Guests see and push this outer panel of a delivery robot's upper compartment door. It mounts on a sheet-metal tray that takes the hinge and the latch's bolt. From the centre plane, the floor and the wheel axle: the tray's front face is 143 before the axle, with 4.5 holes at x ±130, z 728 and 850. A beam 300 long and 40 high, centred at z 789, stands 15 forward of the tray. The panel's face must continue the cabinet's front, about 176 before the axle in the middle and 4 less at the sides. Side covers begin at x ±170. A light band below ends at z 684, rising to 697 within 12 of the middle. A fascia above ends at z 889 to 892 in the middle, where a camera looks through it, at 909 at x ±70 and 891 at x ±170. Indoor use; 1,500 a year.

Guests push this panel all day, so I choose PC-ABS, which is tougher than plain ABS, moulded 3 thick with the cabinet's curve in its face.

The outline is 336 wide, which leaves 2 at each side, and stays 1.5 from the light band. Its top edge dips in the middle to pass under the camera's fascia, and its lower edge follows the band's swelling. Corners are rounded by 3.

Four bosses of 9 diameter reach back to the tray at 143. Brass M4 inserts in their ends take screws from behind, so the face stays clean. At nearly 30 long the bosses would sway, so a rib across the panel ties each pair near its root. The ribs begin 163 before the axle and start 1.4 thick, which keeps their sink marks off the face. Plain bosses would still mark it: their walls are 2.9 thick at the root, and behind a 3 skin they should be no more than about 1.8. So each boss's core runs 1 deep into the skin, and a groove 1 deep and 3 wide goes round its foot in the skin's back, broken only by the rib. The thickest spot there falls from 3.7 with a plain foot to about 3, the skin's own thickness, or 3.2 where the rib comes in.

CAD program (CadQuery, mm):

```python
"""Upper door."""

import math
import cadquery as cq

WALL = 3
DRAFT = 0.6
GAP = 1.5
PANE = 2
FAR = 400
FOOT_R, FOOT_Z = 238, 373
WAIST_Z, TOP_Z, HEIGHT = 671, 972, 1000
WAIST = (185, 175, 197)  # half width, depth before the axle, depth behind it
TOP = (199, 178, 220)
FULLNESS = (20, 7)  # of the front and the rear corners
FLARE = (1.25, 3.2, 1.1)  # how late side, front and back run out into the round foot
CROWN = (0.008, 0.02)
BAND_H = 26
BADGE = ((54, 13), (12, 26))  # corners of the band's swelling, from its middle
DOOR_X = 168
DOOR_TOP = ((DOOR_X, 887), (72, 907), (59, 887), (0, 891))
SHEET = 2
INSERT_D, INSERT_L = 5, 5
GROOVE_D, ROOT = 16.2, 1  # of the grooves round the bosses' feet, at the tray; depth under the face where ribs and bosses are rooted

BULKHEAD_Y = -136
TRAY_Y = -141
DOOR_SCREW_X, DOOR_SCREW_Z, DOOR_RIB_Y = 130, (728, 850), -163

Z = cq.Vector(0, 0, 1)
SLOPE = math.tan(math.radians(DRAFT))


def rod(x, z, d, length, taper):
    """A cone from the back of the door towards its face; with a taper in degrees it widens on its way."""
    return cq.Workplane(
        cq.Solid.makeCone(
            d / 2,
            d / 2 + length * math.tan(math.radians(taper)),
            length,
            cq.Vector(x, TRAY_Y - SHEET, z),
            cq.Vector(0, -1, 0),
        )
    )


def both_sides(half):
    """An outline from its right half."""
    return [*half, *((-x, z) for x, z in reversed(half) if x)]


def skin_point(angle, z):
    """The cabinet is a crowned square at waist and top, and runs out into a circle at its foot."""
    c, s = math.cos(math.radians(angle)), math.sin(math.radians(angle))
    back = s > 0
    r = (abs(c) ** FULLNESS[back] + abs(s) ** FULLNESS[back]) ** (-1 / FULLNESS[back])
    up, down = max(z - WAIST_Z, 0) / (TOP_Z - WAIST_Z), max(WAIST_Z - z, 0) / (WAIST_Z - FOOT_Z)
    size = [a + (b - a) * up for a, b in zip(WAIST, TOP)]
    x = size[0] * c * r * (1 - CROWN[0] * (s * r) ** 2)
    y = size[1 + back] * s * r * (1 - CROWN[1] * (c * r) ** 2)
    return cq.Vector(x + (FOOT_R * c - x) * down ** FLARE[0], y + (FOOT_R * s - y) * down ** FLARE[1 + back], z)


def cabinet(inset=0):
    """The cabinet's outer body, or the room at a depth under its skin."""
    angles = [90 + 90 * quarter + a for quarter in range(4) for a in (0, 13, 25, 33, 38, 41.5, 45, 48.5, 52, 57, 65, 77)]
    sections = []
    for z in range(FOOT_Z - 10, HEIGHT, 44):
        points = []
        for a in angles:
            out = (skin_point(a + 0.5, z) - skin_point(a - 0.5, z)).cross(Z).normalized()
            lean = (skin_point(a, z + 5) - skin_point(a, z - 5)).dot(out) / 10
            points.append(skin_point(a, z) - out * (inset * math.hypot(1, lean)))
        edge = cq.Edge.makeSpline(points, periodic=True, parameters=[*angles, angles[0] + 360])
        sections.append(cq.Wire.assembleEdges([edge]))
    return cq.Solid.makeLoft(sections)


# The right half of the light band's upper edge, from the middle outward
band_edge = [(x, WAIST_Z + h + GAP) for x, h in (*BADGE[::-1], (DOOR_X, BAND_H / 2))]
outline = both_sides(band_edge + list(DOOR_TOP))
door_outline = cq.Sketch().polygon([*outline, outline[0]]).vertices().fillet(3)

door = (
    cq.Workplane("XZ", origin=(0, BULKHEAD_Y, 0))
    .placeSketch(door_outline)
    .extrude(FAR + BULKHEAD_Y)
    .intersect(cq.Workplane(cabinet()))
    .cut(cq.Workplane(cabinet(WALL)))
)

spots = [(s * DOOR_SCREW_X, z) for z in DOOR_SCREW_Z for s in (-1, 1)]
under_pane = cq.Workplane(cabinet(PANE))
under_root = cq.Workplane(cabinet(ROOT))

# A groove round each boss's foot keeps its sink mark off the face
for x, z in spots:
    door = door.cut(rod(x, z, GROOVE_D, 80, -DRAFT).intersect(under_pane))

# Ribs tie the bosses
thin = 0.7
thick = thin + (DOOR_RIB_Y + FOOT_R) * SLOPE
for z in DOOR_SCREW_Z:
    rib = (
        cq.Workplane("YZ")
        .polyline([(DOOR_RIB_Y, z - thin), (DOOR_RIB_Y, z + thin), (-FOOT_R, z + thick), (-FOOT_R, z - thick)])
        .close()
        .extrude(DOOR_SCREW_X - 3, both=True)
    )
    door = door.union(rib.intersect(under_root))

# Bosses for brass inserts; their cores run on into the skin
for x, z in spots:
    door = door.union(rod(x, z, 9, 80, DRAFT).intersect(under_root))
for x, z in spots:
    door = door.cut(rod(x, z, 4.6, 80, -0.8).intersect(under_pane))

insert_seats = (
    cq.Workplane("XZ", origin=(0, TRAY_Y - SHEET, 0))
    .pushPoints(spots)
    .circle(INSERT_D / 2)
    .extrude(INSERT_L)
)
door = door.cut(insert_seats)

result = door
```
